The two shells of a clamshell bucket are tied by a timing link, so that they open together. One end of the link is held by a pair of lugs in one shell; this is the outer lug of that pair.

Coordinates are from the bucket's centre line at pivot height, x outward and z up. The shell turns on a 6 mm shaft at (34, 0). The link's 4 mm pin is at (26.0, -6.0). The shell's cross tube, 9.5 mm in diameter here, is at (43.5, -7). The shell's skin has an inside radius of 66.1 mm about (-15.5, -8). The lug's inner face lies 13.4 mm from the bucket's middle plane, and the carrier's wall is at 20.1 mm; the pin's 0.8 mm head must fit between.

If one shell jams on a stone, the link carries 375 N, shared by the two lugs. 300 a year.

About 190 N reaches this lug, in its own plane, and has to go from the pin into tube and skin. A flat rib does that: 1.9 mm DC01, cut by laser and silver-brazed in.

The outline wraps the three holes like a belt: 3.4 mm radius at the link's pin, 6.6 mm at the shaft, 7.4 mm at the tube. From there a tail runs down to (47.5, -26), and the whole edge on that side is trimmed to the skin's 66.1 mm radius. That long seam spreads the load into the thin skin.

Beside the 4 mm hole 1.4 mm of steel is left each side: 190 N / (2 x 1.4 x 1.9) = 36 MPa. The tube's hole is 9.6 mm, to leave room for braze. The shaft and pin holes are reamed in line with the other lugs after brazing.

CAD program (build123d, mm):

```python
"""Link lug, drawn flat: x is outward, y is up (the brief's z), and z runs through the thickness."""

from math import acos, atan2, cos, degrees, dist, radians, sin
from build123d import *

T12 = 1.21
T19 = 1.9
BRAZE_GAP = 0.1  # on the diameter of the cross tube's hole
PIVOT_X, PIVOT_D = 34, 6
BACK_AT = (-15.5, -8)
BACK_R = 67.3
TUBE_AT = (43.5, -7)
OUTER_SEAT = 9.5
LUG_EAR_R = 7.4
LUG_R = 6.6
LUG_TIP_R = 3.4
LUG_TAIL = (47.5, -26, 2)
CRANK = 10
LINK_LEAN = 53
PIN_D = 4
SKIN_R = BACK_R - T12
LINK_AT = (PIVOT_X - CRANK * sin(radians(LINK_LEAN)), -CRANK * cos(radians(LINK_LEAN)))


def polar(r, angle, centre=(0, 0)):
    return (centre[0] + r * cos(radians(angle)), centre[1] + r * sin(radians(angle)))


def belt(*wheels):
    """The outline of a belt laid anticlockwise round circles (x, y, r); a negative r is a hollow corner."""
    pairs = list(zip(wheels, wheels[1:] + wheels[:1]))
    ways = [degrees(atan2(b[1] - a[1], b[0] - a[0]) - acos((a[2] - b[2]) / dist(a[:2], b[:2]))) for a, b in pairs]
    with BuildSketch() as outline:
        with BuildLine():
            for (a, b), way, after in zip(pairs, ways, ways[1:] + ways[:1]):
                Line(polar(a[2], way, a), polar(b[2], way, b))
                turn = (after - way) % 360 - (360 if b[2] < 0 else 0)
                ThreePointArc(*(polar(b[2], way + turn * f, b) for f in (0, 0.5, 1)))
        make_face()
    return outline.sketch


def lug(seat, *wheels, pin=None):
    """A rib that sits on a step of the cross tube and against the skin, bored for the pivot shaft."""
    with BuildPart() as plate:
        with BuildSketch():
            add(belt(LUG_TAIL, (*TUBE_AT, LUG_EAR_R), *wheels))
            with Locations(BACK_AT):
                Circle(SKIN_R, mode=Mode.INTERSECT)
        extrude(amount=T19)
        with Locations(TUBE_AT):
            Hole((seat + BRAZE_GAP) / 2)
        with Locations((PIVOT_X, 0)):
            Hole(PIVOT_D / 2)
        if pin:
            with Locations(pin):
                Hole(PIN_D / 2)
    return plate.part


seat = OUTER_SEAT

result = lug(seat, (PIVOT_X, 0, LUG_R), (*LINK_AT, LUG_TIP_R), pin=LINK_AT)
```
